The cross beam of a measuring machine carries a 37.5 kg carriage on air pads. Two guide faces slope 30° up and down from a level front line, the datum; the third is upright, 225 mm behind it. Pads cover the upper slope from 25 to 220 mm from the line and the lower one from 115 to 181 mm, with a scale at 50 mm. Three sprung pads, 56 mm across and 8 mm above the datum's level, press on the back with 1260 N in all. The pads run from 18 to 1244 mm from the left end. Legs stand at 45 and 1280 mm; they bear on the underside 100 mm below the datum, and hold the back with M8 screws 35 and 65 mm down. A belt drive bolts on behind the right end. The beam itself accelerates at 1 m/s², so it must be light as well as stiff. Yearly need: 200.

The three guide faces already make a triangle, so the beam is a hollow one, extruded in 6063-T6 and 1400 mm long. Extrusion gives closed cells and a different thickness for each wall. The section of about 8070 mm² weighs 30 kg; in steel it would be 89 kg.

The sharp front corner carries no pad and is cut off 20 mm back, with the nose left solid for 26 mm. The slopes are 7 mm thick. The back is 12 mm, because the legs, drive and stops screw into it. A 6 mm web at mid-height ties nose to back under the sprung pads. The flat underside is the seat for the legs.

Counting the back wall alone, 12 x 210 mm, the carriage sags the beam less than 25 µm between the legs.

An extrusion isn't straight enough for a 10 µm air film. The guide faces therefore carry stock, and are milled, ground, hard-anodised and lapped.

Undrilled, the beam would give its neighbours nothing to screw into. The back therefore has ten M8 threads for the legs, 35 and 65 mm below the datum at 25, 65, 1230, 1280 and 1330 mm from the left end, and four M6 threads for the drive, 66 and 110 mm above the datum at 1374 and 1390 mm. More M6 threads take the stops, the belt's idler and the cable tray, M4 threads take the switch cams and the belt guard, and three 6 mm holes take dowels. Each end has three M6 threads for an end plate. A 12 mm hole in the underside lets an air hose down into the left leg.

The stops' threads, at 50 and 1220 mm, lie level with the sprung pads but beyond their reach: those pads sit near the carriage's middle, and run only from 87 to 1183 mm. Threads and dowel holes are plugged for the anodising, which would narrow them.

CAD program (FreeCAD, mm):

```python
"""Beam."""

import math
import FreeCAD as App
import Part
from FreeCAD import Vector


def cos(degrees):
    return math.cos(math.radians(degrees))


def tan(degrees):
    return math.tan(math.radians(degrees))


BEAM_L = 1400
SLOPE = 30
BEAM_NOSE, BEAM_BACK, BEAM_TOP, BEAM_BOTTOM = 20, 225, 120, -100
BEAM_WALL = 7
BEAM_BACK_WALL = 12
BEAM_WEB = 6
BORES = []  # mouth, direction, diameter, depth, and the pitch of a blind thread, else 0
RUN_OUT = 3  # pitches of core hole under a blind thread

# Holes in the back: diameter, depth, pitch of a blind thread, and places (x, z). Threads are drawn at their outer diameter
BACK_HOLES = [
    (8, BEAM_BACK_WALL, 0, [(x, z) for x in (25, 65, 1230, 1280, 1330) for z in (-65, -35)]),  # M8, legs
    (6, BEAM_BACK_WALL, 0, [(45, -50), (1305, -50), (26, 88)]),  # dowels of the legs and the idler
    (6, BEAM_BACK_WALL, 0, [(x, z) for x in (50, 1220) for z in (10, 30)]),  # M6, stops
    (6, BEAM_BACK_WALL, 0, [(x, z) for x in (50, 1340) for z in (-9, 47)]),  # M6, cable tray
    (4, BEAM_BACK_WALL, 0, [(x, 58) for x in (80, 100, 1170, 1190)]),  # M4, switch cams
    (4, BEAM_BACK_WALL, 0, [(92, 88), (104, 88)]),  # M4, belt guard
    (6, 10, 1, [(x, z) for x in (1374, 1390) for z in (66, 110)]),  # M6, drive
    (6, 12, 1, [(35, 66), (35, 110)]),  # M6, idler
]
BORES += [((x, BEAM_BACK, z), (0, -1, 0), d, depth, pitch) for d, depth, pitch, places in BACK_HOLES for x, z in places]
BORES += [((x, y, z), (inward, 0, 0), 6, 12, 1) for x, inward in ((0, 1), (BEAM_L, -1))
          for y, z in ((34, 0), (201, 105), (195, -91))]  # M6, end plates
BORES += [((45, 195, BEAM_BOTTOM), (0, 0, 1), 12, 18, 0)]  # air hose, from the lower cell into the left leg


def ring_face(ring):
    """A face in the YZ plane through corners (y, z) or (y, z, radius)."""
    points = [Vector(0, c[0], c[1]) for c in ring]
    corners = []  # start, middle and end of each corner's arc
    for i, (corner, point) in enumerate(zip(ring, points)):
        radius = corner[2] if len(corner) > 2 else 0
        before = (points[i - 1] - point).normalize()
        after = (points[(i + 1) % len(points)] - point).normalize()
        half = before.getAngle(after) / 2
        setback = radius / math.tan(half)
        middle = point + (before + after).normalize() * (radius / math.sin(half) - radius)
        corners.append((point + before * setback, middle, point + after * setback, radius))

    edges = []
    for i, (start, middle, end, radius) in enumerate(corners):
        edges.append(Part.LineSegment(corners[i - 1][2], start).toShape())
        if radius:
            edges.append(Part.Arc(start, middle, end).toShape())
    return Part.Face(Part.Wire(edges))


def outline(corners, *windows):
    """A face through corners (y, z) or (y, z, radius), less windows given in the same way."""
    return ring_face(corners).cut([ring_face(window) for window in windows]).Faces[0]


def holes(piece):
    """Cuts the holes that BORES lists."""
    tools = []
    for at, along, d, depth, pitch in BORES:
        at, along = Vector(*at), Vector(*along)
        tools.append(Part.makeCylinder(d / 2, depth, at, along))
        if pitch:
            floor = at + along * depth
            tools.append(Part.makeCylinder((d - pitch) / 2, RUN_OUT * pitch, floor, along))
    return piece.cut(tools)


def slope_z(y, off=0):
    """Height of the beam's upper slope at y, or of a plane that lies off it."""
    return y * tan(SLOPE) + off / cos(SLOPE)


def slope_y(z, off=0):
    return (abs(z) - off / cos(SLOPE)) / tan(SLOPE)


def beam_section():
    outer = [(BEAM_NOSE, -slope_z(BEAM_NOSE)), (slope_y(BEAM_BOTTOM), BEAM_BOTTOM), (BEAM_BACK - 10, BEAM_BOTTOM), (BEAM_BACK, BEAM_BOTTOM + 10),
             (BEAM_BACK, BEAM_TOP), (slope_y(BEAM_TOP), BEAM_TOP), (BEAM_NOSE, slope_z(BEAM_NOSE))]
    front, rear = BEAM_NOSE + 26, BEAM_BACK - BEAM_BACK_WALL
    cells = [[(front, side * BEAM_WEB / 2, 4), (rear, side * BEAM_WEB / 2, 2), (rear, side * high, 5), (slope_y(high, -BEAM_WALL), side * high, 5),
              (front, side * slope_z(front, -BEAM_WALL), 4)] for side, high in ((1, BEAM_TOP - 24), (-1, -BEAM_BOTTOM - 18))]
    return [outer, *cells]


def make_beam():
    beam = outline(*beam_section()).extrude(Vector(BEAM_L, 0, 0))
    return holes(beam)


result = make_beam()
Part.show(result)
```
